Design the end piece that joins a robot's forearm tube to its first wrist joint. z = 0 is the plane where its teeth meet the wrist's, and z runs into the tube.

The tube is 75 mm outside. It ends at z = 4.5 and is bored 71 mm for 25 mm. A 4 × 6 mm dowel (m6) comes in radially through the tube at z = 16.5, on the -y side. The wrist's rim is 59.2 mm in diameter, with a 56 neck, a 53 bore and twelve face teeth: 30° flanks, one tooth 3° wider. A clamp 6 mm wide and 73.4 across grips both rims by 30° vees that start 1.4 from the tooth plane.

Expect 28 N m in bending or twist. Wires and their plugs pass through the middle. The outside is in view, and there should be no step to the tube. We build 4,000 a year.

No step is allowed at a 75 mm tube, so the joint goes inside it. A 70.9 mm spigot, 24 mm long, leaves 0.05 mm all round for adhesive. The bond has about 5,300 mm² of area. Twisting by 28 N m puts 790 N on it, or 0.15 MPa. The dowel sets the angle and locks the piece should the bond ever let go. Its hole here is reamed to 3.98 mm, so that it grips.

I turn the piece from 6061-T6 and mill the teeth; everything but teeth and dowel hole is round. A 75 mm collar, 1 mm long, stops the tube end and continues its skin. Inside, the 53 mm bore opens in a cone to a spigot wall of 2.5 mm, which saves weight and gives the plugs room.

The neck is the weak ring, with 1.5 mm of wall. Its modulus is 3,400 mm³, so 28 N m gives 8 MPa. Anodising finishes it.

The model, in build123d:

```python
"""Forearm wrist flange."""

from functools import cache
from math import cos, hypot, radians, sin, tan
from types import SimpleNamespace
from build123d import *

class Sizes(SimpleNamespace):
    """A table of named sizes that several pieces share."""
    __hash__ = object.__hash__


UPPER_ARM = 425
FOREARM = 392.2
SHOULDER_OFFSET = 137.8
WRIST_1_OFFSET = 126.7
WRIST_2_OFFSET = 99.7
LEAD_IN = 0.4
DOWEL_PRESS = 0.02  # the seat that holds a small dowel, ISO 2338 m6, is reamed this much under size
BOND = 0.1  # play on the diameter of a bonded seat
DRAFT = 1
TEETH = 12
ODD_TOOTH = 3  # degrees by which one tooth and one gap are wider, so that two rims mesh in one position only
FLANK = 30  # of teeth and vee, from the plane of the rim
BIG = Sizes(name="Large", skin=57.5, half=5.5,
            bore=42.5, neck=45, rim=48, land=2.2, tip=0.6, root=0.9, clamp=56.7, screw=4, screw_length=16, screw_r=52.5, seat=6, well_d=8)
MID = Sizes(name="Forearm", skin=48.5, half=4.5,
            bore=35, neck=37.5, rim=40.5, land=1.6, tip=0.5, root=0.8, clamp=47.7, screw=3, screw_length=12, screw_r=44.3, seat=4.5, well_d=6.5)
LITTLE = Sizes(name="Small", skin=37.5, half=3.5,
               bore=26.5, neck=28, rim=29.6, land=1.4, tip=0.4, root=0.6, clamp=36.7, screw=2.5, screw_length=12, screw_r=33.6, seat=6, well_d=5.2)
SLIDE_FACE = 0.8
SHIM = 0.3  # a keyed bronze washer lies on each side of the star, with MoS2 paste; a shim, DIN 988, lies on the disc spring
WAVE = 1.4  # working height of the spring that preloads the input bearings
PIN_HEAD = 2.5
SPRING_FITTED = 4.5
PLATE, PLATE_OVER_PIN, BOARD, BOARD_POST = 2.5, 11, 1.6, 10
READER_PAD = 0.5
RING, READ_GAP = 2, 0.5  # encoder rings
READER = (11, 17, 2.5)
LARGE = Sizes(
    name="Large", coupling=BIG, torque=150, barrel=58, end=-60, rim=37, top=66, blend=9,
    crown=[(0, 0, 0, 22), (0.5, 1.7, 0.9, 11), (0.85, 5, 2.4, 3), (1, 12.5, 4.5, 0)],  # share of the cap's height, inset, shift toward the port, slope
    cap_screws=[(46, 52), (42, 180), (46, 308)], cap_rib=False,
    bore=55, gear_face=-52, spline=10, race_face=-42, brim=3, shoulder=-20, land=44,  # gear unit, size 25
    flex=30.7, spline_r=42.5, race=44.8, roller=3, gear_circle=51, output_circle=38.5,
    screw=4, gear_screws=12, gear_screw=30, output_screws=16, output_screw=30,
    spline_ring=(66, 1.5), brim_ring=(91, 1.5),  # O-rings: bore and cord
    floor=-59, boss=22, boss_end=-70,  # output flange
    bearing=(25, 37, 7), bearing_name="6805", bearing_split=28.8, snap=(38.2, 1.5, 2.3), seal=(30, 40, 7), cam_d=28, hub=23.5, lip=-18.5, bulkhead=-16,
    stator=42.5, air_gap=31.5, rotor_bore=25.5, stack=(-10, 13), winding=5.5, stack_rim=2.2, sleeve=46.5, deck=12,  # motor 85 x 23
    shaft_bore_d=21, star_seat_d=30, washer=(50, 1.2, 2.2), cone=0.4, shim_d=42, friction_d=38, friction=1, circlip=(28.6, 1.5, 3.5, 5), encoder=25,
    star_z=20.6, star_thick=1.2, spoke=[(22.5, 4.7, 8.5), (40, 2.3, 20), (46, 1, 0.8)], star_ring=(20.6, 14),  # corners of half a spoke, and between two spokes, with their radii
    tube_d=20, tube_bore_d=16, tube_bearing=(20, 27, 4), tube_bearing_name="6704", nut=(19, 1, 22, 3),
    rib=7, pin_boss_d=10, pin_r=47.5, pin_d=6, pin_top=19.5, pin_length=20, legs=[(50.5, angle) for angle in (30, 150, 270, 330)], plate_screw=30, cap_post=15,
    plate=53.5, board=49, board_shift=2, notch=38, relief=45, relief_d=14, bundle=2.3,
    leads_z=15.1, leads_angle=232, solenoid_leads=315, reader_angle=122, window=(26, 22))
SMALL = Sizes(
    name="Small", coupling=LITTLE, torque=28, barrel=38, end=-43.2, rim=24.5, top=58, blend=5.5,
    crown=[(0, 0, 0, 22), (0.45, 0.6, 0.1, 10), (0.78, 1.5, 0.2, 2.5), (0.94, 3.8, 0.3, 0.5), (1, 9, 0.5, 0)],
    cap_screws=[(28, 58), (28, 180), (28, 302)], cap_rib=True,
    bore=35, gear_face=-37, spline=6, race_face=-30, brim=2, shoulder=-15.5, land=27.5,  # gear unit, size 14
    flex=17.3, spline_r=25, race=27, roller=2, gear_circle=32, output_circle=22,
    screw=3, gear_screws=8, gear_screw=20, output_screws=8, output_screw=20,
    spline_ring=(37, 0.8), brim_ring=(57, 0.8),
    floor=-42, boss=16, boss_end=-50,  # output flange
    bearing=(17, 26, 5), bearing_name="6803", bearing_split=19.9, snap=(27, 1, 1.75), seal=(22, 28, 4), cam_d=20, hub=16.2, lip=-14.5, bulkhead=-12.5,
    stator=25, air_gap=17.5, rotor_bore=13, stack=(-7.5, 6.5), winding=4, stack_rim=1.6, sleeve=28, deck=6.5,  # motor 50 x 14
    shaft_bore_d=13, star_seat_d=22, washer=(30, 0.6, 1.2), cone=0.3, shim_d=30, friction_d=28, friction=0.5, circlip=(21, 1.2, 2.8, 4.2), encoder=16,
    star_z=12, star_thick=0.8, spoke=[(15.5, 2.3, 4), (23.5, 1.3, 12), (27, 0.7, 0.5)], star_ring=(15.5, 12),
    tube_d=12, tube_bore_d=9, tube_bearing=(12, 18, 4), tube_bearing_name="6701", nut=(11, 0.5, 14, 2),
    rib=6, pin_boss_d=7.4, pin_r=29, pin_d=4, pin_top=10.5, pin_length=10, legs=[(31.5, angle) for angle in (45, 135, 270)], plate_screw=25, cap_post=18,
    plate=34.3, board=33, board_shift=0, notch=26.5, relief=28.5, relief_d=10, bundle=1.8,
    leads_z=7.8, leads_angle=243, solenoid_leads=260, reader_angle=157, window=(18, 16))
for size in (LARGE, SMALL):
    size.star = size.spoke[-1][0]
    size.plate_z = size.pin_top + PLATE_OVER_PIN
    size.board_z = size.plate_z + PLATE + BOARD_POST
    size.cap_boss_z = size.board_z + BOARD + size.cap_post
    size.motor_ring_z = size.plate_z - READER_PAD - READER[2] - READ_GAP - RING
    size.motor_ring_bore = size.star_seat_d / 2 - 0.5
    size.output_ring_z = size.plate_z + PLATE + READER_PAD + READER[2] + READ_GAP
    size.pin_floor = size.pin_top - PIN_HEAD - size.pin_length - SPRING_FITTED
    size.teeth_z = size.end - size.coupling.half
    size.front_bearing_z = size.gear_face - 0.5 - size.bearing[2]
    size.wave_z = size.front_bearing_z - WAVE
    size.shim_z = size.star_z - size.friction - SHIM
    size.washer_z = size.shim_z - size.washer[1] - size.cone
    size.circlip_z = size.star_z + size.star_thick + size.friction
    size.mouth = size.end + SLIDE_FACE
    size.rear_bearing_z = size.lip - size.bearing[2]
    size.snap_z = size.rear_bearing_z - size.snap[1] - 0.05
    size.hub_end = size.snap_z - size.snap[1] - size.seal[2]
    size.tube_top = size.output_ring_z + RING + size.nut[3]
    size.plate_thread = size.plate_screw - (size.plate_z + PLATE - size.deck) + 1
    size.gear_thread = size.gear_screw - (size.shoulder - size.race_face) + 1.5
MAIN = Sizes(name="Large housing", module=LARGE, lift=0, port=SHOULDER_OFFSET + LARGE.teeth_z)
WRIST_3 = Sizes(name="Third wrist housing", module=SMALL, lift=0, port=WRIST_2_OFFSET + SMALL.teeth_z)
WRIST_1 = Sizes(name="First wrist housing", module=SMALL, lift=15, port=WRIST_3.port)
WRIST_2 = Sizes(name="Second wrist housing", module=SMALL, lift=0, port=WRIST_1_OFFSET + SMALL.teeth_z - WRIST_1.lift)
MAIN.pocket, WRIST_1.pocket, WRIST_2.pocket, WRIST_3.pocket = (38, 1.5), (28, 1.5), (35, 1.1), (28, 1.5)  # cored out round the port: depth, and skin left at the mouth
UPPER = Sizes(coupling=BIG, r=43, collar=10, flare=29,
              wall=3, start=6)
FORE = Sizes(coupling=MID, r=37.5, collar=8.5, flare=27,
             wall=2.5, start=6)
TUBE_SEAT = 0.5  # turned off a tube where its flange sits
SPIGOT = 24  # of the wrist flange in the forearm tube
SHORT_DOWEL = (4, 6)  # one clocks each bonded flange on its tube, locks it and joins the two electrically
SHORT_DOWEL_HOLE = SHORT_DOWEL[0] - DOWEL_PRESS
TUBE_DOWEL_IN, UPPER.dowel_angle, FORE.dowel_angle = 5, 180, 270
UPPER.spot_d, FORE.spot_d = 5, None  # a spot face starts the dowel's drill on the upper arm's steep flares
BEND_OUT = 64.5
UPPER.length = UPPER_ARM - 2 * (MAIN.port + UPPER.start)
FORE.length = FOREARM - BEND_OUT - FORE.start - WRIST_1.port - LITTLE.half - 1
LARGE.sockets = {"port": ("Micro-Fit 2x2", (18, 22), 230), "centre": ("Micro-Fit 2x2", (-33.5, 0), 270), "motor": ("MR30", (7, -34), 90),
                 "brake": ("JST SH 2", (15, 38), 0), "motor encoder": ("JST SH 4", (-28, -16), 117), "output encoder": ("JST SH 6", (-17, 28), 32),
                 "wrists": ("Nano-Fit 2x2 angled", (0, 33), 270), "port bus": ("JST GH 2", (41, 16), 0), "centre bus": ("JST GH 2", (11, 8), 0)}
SMALL.sockets = {"port": ("DF11 2x2", (16, 0), 270), "centre": ("DF11 2x3", (-12, 0), 0), "motor": ("JST VH 3", (-3, -14), 90),
                 "brake": ("JST SH 2", (-11, 21), 0), "motor encoder": ("JST SH 4", (-20, -11), 117), "output encoder": ("JST SH 6", (-19, 14), 57),
                 "port bus": ("JST GH 2", (28, 11), 110), "centre bus": ("JST GH 2", (-11, 5.5), 0)}
LARGE.outlet, SMALL.outlet = "wrists", "centre"
FLIP = Rot(180, 0, 0)


def lean(height, angle=DRAFT):
    return height * tan(radians(angle))


def outline(points, plane=Plane.XZ):
    """A closed polygon. On Plane.XZ it is a half section (r, z) to revolve."""
    return plane * Face(Wire.make_polygon([(*p[:2], 0) for p in points]))


def broken(points):
    """A half section whose corners (r, z, c) are chamfered by c."""
    done = []
    for before, p, after in zip(points[-1:] + points[:-1], points, points[1:] + points[:1]):
        if len(p) == 2:
            done.append(p)
            continue
        for q in (before, after):
            share = p[2] / hypot(q[0] - p[0], q[1] - p[1])
            done.append((p[0] + (q[0] - p[0]) * share, p[1] + (q[1] - p[1]) * share))
    return done


def vee_rim(c, z=0, way=1):
    """Half section of a coupling's rim, from its bore to its shoulder. The teeth lie at z and look along way."""
    heel = c.land + lean(c.rim - c.neck, FLANK)
    return [(r, z + way * h) for r, h in ((c.bore, c.tip), (c.rim, c.tip), (c.rim, -c.land), (c.neck, -heel), (c.neck, -c.half))]


def gap_spans():
    """Middle and width of each tooth gap, in degrees."""
    widths = [180 / TEETH + more for more in (ODD_TOOTH, *[0] * (TEETH - 2), -ODD_TOOTH)]
    return [(360 * k / TEETH + width / 2, width) for k, width in enumerate(widths)]


def gap_corners(width, z, inner, outer):
    """Corners of one tooth gap along x at height z. Its flanks are radial at z = 0, so that two like rims mesh."""
    half, inset = radians(width / 2), lean(-z, 90 - FLANK)
    side = [(r * cos(half) + inset * sin(half), r * sin(half) - inset * cos(half)) for r in (inner, outer)]
    return side + [(x, -y) for x, y in side[::-1]]


@cache
def tooth_gaps(c):
    with BuildPart() as gaps:
        for middle, width in gap_spans():
            loft([outline(gap_corners(width, z, c.bore - 1, c.rim + 1), Plane.XY.offset(z).rotated((0, 0, middle))) for z in (-c.root, c.tip + 0.2)], ruled=True)
    return gaps.part


def dowel_seat(t, r, z):
    """The outer end of a radial dowel in an arm tube; z looks outward."""
    return Rot(0, 0, t.dowel_angle) * Pos(r, 0, z) * Rot(0, 90, 0)


def flare_dowel(t, z=0):
    return dowel_seat(t, t.r + 2, t.flare - TUBE_DOWEL_IN + z)


def wrist_dowel(z):
    return dowel_seat(FORE, FORE.r - 0.1, z)


UPPER.dowels = [flare_dowel(UPPER, -UPPER.start), dowel_seat(UPPER, UPPER.r + 2, UPPER.length + UPPER.start - UPPER.flare + TUBE_DOWEL_IN)]
FORE.dowels = [flare_dowel(FORE, -FORE.start), wrist_dowel(FORE.length - SPIGOT / 2)]
WRIST_DOWEL = wrist_dowel(LITTLE.half + 1 + SPIGOT / 2)


def wrist_flange_section():
    c, spigot, stop = LITTLE, FORE.r - FORE.wall + TUBE_SEAT - BOND / 2, LITTLE.half + 1
    return broken([*vee_rim(c, 0, -1), (c.skin, c.half), (c.skin, stop), (spigot, stop), (spigot, stop + SPIGOT, LEAD_IN),
                   (spigot - 2.5, stop + SPIGOT), (spigot - 2.5, stop + 5), (c.bore, stop + 3)])


with BuildPart() as flange:
    revolve(outline(wrist_flange_section()), Axis.Z)
    with Locations(FLIP):
        add(tooth_gaps(LITTLE), mode=Mode.SUBTRACT)
    with Locations(WRIST_DOWEL):
        Cylinder(SHORT_DOWEL_HOLE / 2, 2 * SHORT_DOWEL[1], mode=Mode.SUBTRACT)

result = flange.part
```
